Bottles on a short conveyor run between two side guides, and we need the supports for those guides. Four per machine, 48 a year.

The conveyor's bed is a folded stainless hat section. Seen from its underside, its top is at 141 mm, its upright sides are 93 mm from the middle, and a flange 3 mm thick sticks out 28 mm at the bottom, with screws in it. The guides are flat bars 10 mm thick with ears. They lie at 200 mm, and each is held at its two ears by an M8 x 20 screw from above, 103 mm from the middle. They are changed with the bottle size, so the threads see regular use.

Allow 200 N sideways on a guide, from a jammed queue or someone leaning on it. The bed gets wet and is painted on its sides after the supports are on.

The screw's line is 10 mm outside the bed's wall, so a 20 mm square bar laid against the wall puts its middle exactly there. No bracket is needed. It is 304, like the bed it is welded to, so a scratch in the paint doesn't start rust.

The bar is 180 mm long. Its top is at the guide's 200 mm, and its foot ends 17 mm above the flange, which leaves room to weld and clean. The free part above the bed is short: 200 N at about 70 mm gives 14 Nm, and in a 20 mm square that is about 10 MPa.

The top has an M8 thread 18 mm deep. The screw uses only 10 mm of it, so it never bottoms. The bar is sawn and tapped, with nothing else to do.

The part in CadQuery (millimetres):

```python
"""Link post. Its top, on which the guide lies, is z = 0, 200 mm above the bed's underside."""

import cadquery as cq

LANE_POST = (20, 180)
PITCH = {3: 0.5, 4: 0.7, 5: 0.8, 6: 1, 8: 1.25, 10: 1.5, 12: 1.75, 16: 2, 24: 3}  # ISO metric coarse


def tapped(body, d, depth):
    """A blind thread below the top's centre, with its deeper core hole."""
    return (
        body.faces(">Z").workplane(origin=(0, 0, 0))
        .hole(d, depth)
        .faces(">Z").workplane(origin=(0, 0, 0))
        .hole(d - PITCH[d], depth + 2.5 * PITCH[d])
    )


post = cq.Workplane("XY").rect(LANE_POST[0], LANE_POST[0]).extrude(-LANE_POST[1])
post = tapped(post, 8, 18)

result = post
```
